A tray with 50 kg of goods has to be carried between a robot's mast and a pedestal, on a beam that customers can take off without opening the robot. Datum is the lower edge of two slots in the mast's vertical wall, each 5 mm wide and 25 mm high with 2 mm corner radii, at ±58 mm from the centre line; the wall is 2.5 mm thick. The pedestal's cheeks stand 119 mm apart inside, with screw holes for M5 at 341 and 321 mm from the wall and 63 and 61 mm above datum. Mast and pedestal are painted. The tray slopes 5° down toward the mast. It is screwed on from above with six M5 at ±38 mm, in three rows 120 mm apart, the first 325 mm from the wall and 80 mm above datum. The goods' weight acts 182 mm from the wall. One per robot, 800 a year.

Taking the payload as a point load between the supports gives 490 N x 149 x 182 / 331 = 40 N m. A channel of 3 mm steel, 118.4 mm wide and 32 mm deep, has 1,680 mm³ at its lower edge and so sees 24 MPa. It stays shallow under the tray, and the cheeks deepen toward the mast to reach the slots below.

There each cheek ends in a hook cut from the same sheet. It rests on the slot's rounded inner corner, 0.5 mm above the lower edge, and drops 7 mm behind the wall, with 0.8 mm of play before paint. The weight keeps it in, and the slot's height lets it lift out. No screw is needed at the mast; four at the pedestal lock the beam.

The tray's screws and the pedestal's all go into clinch nuts pressed into the channel, since nobody can hold a loose nut inside it. The end toward the worker is folded down to close the channel. Cutting the hooks with the laser costs nothing extra, and powder coating finishes the beam.

The beam leaves room for that coat. At some 0.08 mm a face it makes a 119 mm channel 0.16 mm too wide for the pedestal, whose own paint takes as much again, so the channel is 118.4 mm outside and keeps 0.28 mm of play. At the mast, paint on hook and wall takes 0.32 mm, which is all the play of a 2.8 mm gap, so each hook takes the wall in a gap of 3.3 mm and keeps about 0.5 mm. The play is shared between both faces of the wall, since paint on the near face would otherwise push the beam's screw holes out of line with the pedestal's. In the narrower channel the hooks sit higher on the slots' corners, 0.7 mm above the lower edge once painted, which tilts the tray by only 0.1°.

The model, in build123d:

```python
"""Carrier beam. A channel that hooks into the mast's lowest slots and is screwed to the pedestal; its nose is folded down.

0 lies on top of the tray, 4 mm above the beam, 310 mm from the mast's wall and 83 mm above the brief's datum. y runs down the tray's 5° slope toward the mast, and z stands square to the tray.
MAST_Y, HOOK_Z and TRAY_AT are in the robot's upright coordinates, where the datum lies at y = 240, z = 311.
"""

import math
from build123d import *

SIDES = (-1, 1)
CUT, KEEP = Mode.SUBTRACT, Mode.INTERSECT
CLINCH = {3: 4.2, 4: 5.4, 5: 6.4}  # holes for self-clinching nuts
FAR = 400
MAST_Y = 240
MAST_WALL = 2.5
SLOT_L = 25
SLOT_PITCH = 45
SLOT_TOP = 831
SLOTS = 12
TRAY_AT, TRAY_TILT = (0, -70, 394), 5
TRAY_T = 4
TRAY_SCREWS = [(s * 38, y) for s in SIDES for y in (-15, 105, 225)]
BEAM_HALF, BEAM_T, BEAM_FRONT, BEAM_FLAP, BEAM_DEPTH, BEAM_END = 59.2, 3, -47, 48, 32, 290  # 0.3 a side inside the pedestal, for paint
HOOK_PLAY = 0.4  # on each face of the mast's wall, before paint
HOOK_Z = SLOT_TOP - (SLOTS - 1) * SLOT_PITCH - SLOT_L
PEDESTAL_SCREWS = [(y, -23) for y in (-29, -9)]


def contour(corners):
    """A flat face through corners (u, v) or (u, v, radius)."""
    points, stops = [Vector(*c[:2]) for c in corners], []
    for k, p in enumerate(points):
        radius = corners[k][2] if len(corners[k]) > 2 else 0
        a, b = (points[k - 1] - p).normalized(), (points[(k + 1) % len(points)] - p).normalized()
        half = math.radians(a.get_angle(b)) / 2
        stops.append((p + a * (radius / math.tan(half)), p + (a + b).normalized() * (radius / math.sin(half) - radius), p + b * (radius / math.tan(half))) if radius else (p,))
    edges = []
    for stop, following in zip(stops, stops[1:] + stops[:1]):
        if len(stop) > 1:
            edges.append(Edge.make_three_point_arc(*stop))
        if (following[0] - stop[-1]).length > 1e-6:
            edges.append(Edge.make_line(stop[-1], following[0]))
    face = Face(Wire(edges))
    return face if face.normal_at().Z > 0 else -face


def folded(outside, thickness, radius):
    """The section of bent sheet, from its outside line, which turns left at each bend."""
    points = [Vector(*p) for p in outside]
    normals = [Vector(0, 0, 1).cross(b - a).normalized() for a, b in zip(points, points[1:])]
    inside = [p + (m + n) * (thickness / (1 + m.dot(n))) for p, m, n in zip(points, normals[:1] + normals, normals + normals[-1:])]
    bent = [0, *[1] * (len(points) - 2), 0]
    return [(p.X, p.Y, b * (radius + thickness)) for p, b in zip(points, bent)] + [(p.X, p.Y, b * radius) for p, b in zip(inside, bent)][::-1]


def across(axis, level):
    """The sketch plane square to an axis: (y, z) across x, (x, z) across y, (x, y) across z."""
    return {"x": Plane.YZ.offset(level), "y": Plane.XZ.offset(-level), "z": Plane.XY.offset(level)}[axis]


WAY = {"x": Vector(1, 0, 0), "y": Vector(0, 1, 0), "z": Vector(0, 0, 1)}


def prism(axis, outlines, start, end, mode=Mode.ADD):
    """Extrudes one outline, or several, along an axis."""
    outlines = outlines if isinstance(outlines[0], list) else [outlines]
    add([Solid.extrude(across(axis, start) * contour(o), WAY[axis] * (end - start)) for o in outlines], mode=mode)


def rounds(axis, places, d, start, end, mode=Mode.ADD, end_d=None):
    """Round bosses or pins along an axis; with end_d they taper."""
    way = WAY[axis] * math.copysign(1, end - start)
    planes = [Plane(across(axis, start).from_local_coords(p), z_dir=way) for p in places]
    add([Solid.make_cone(d / 2, end_d / 2, abs(end - start), p) if end_d else Solid.make_cylinder(d / 2, abs(end - start), p) for p in planes], mode=mode)


def holes(axis, places, d, start=-FAR, end=FAR, end_d=None):
    rounds(axis, places, d, start, end, CUT, end_d)


TRAY = Location(TRAY_AT, (-TRAY_TILT, 0, 0))


def spot(place, point):
    """Where a point of a placed piece lies."""
    return tuple((place * Pos(*point)).position)


def on_tray(y, z):
    """A point of the side view in the carrier's own coordinates."""
    return spot(TRAY.inverse(), (0, y, z))[1:]


top, start = -TRAY_T, BEAM_FRONT + 2 * BEAM_T + 2
before, behind = MAST_Y - HOOK_PLAY, MAST_Y + MAST_WALL + HOOK_PLAY
hook = [(before, HOOK_Z - 6), (before, HOOK_Z), (behind, HOOK_Z), (behind, HOOK_Z - 7), (behind + 10, HOOK_Z - 7), (behind + 10, HOOK_Z + 15), (before, HOOK_Z + 15), (before, HOOK_Z + 42)]
cheek = [(start, top - BEAM_DEPTH, 4), (120, top - BEAM_DEPTH, 40), *[on_tray(*p) for p in hook], (BEAM_END, top - 2 * BEAM_T - 2), (BEAM_END, 0), (start, 0)]
with BuildPart() as beam:
    prism("y", folded([(BEAM_HALF, -90), (BEAM_HALF, top), (-BEAM_HALF, top), (-BEAM_HALF, -90)], BEAM_T, BEAM_T), start, FAR)
    prism("x", cheek, -BEAM_HALF, BEAM_HALF, KEEP)
    prism("x", folded([(start, top), (BEAM_FRONT, top), (BEAM_FRONT, top - BEAM_FLAP)], BEAM_T, BEAM_T), 2 * BEAM_T - BEAM_HALF, BEAM_HALF - 2 * BEAM_T)
    holes("z", TRAY_SCREWS, CLINCH[5])
    holes("x", PEDESTAL_SCREWS, CLINCH[5])

result = beam.part
```
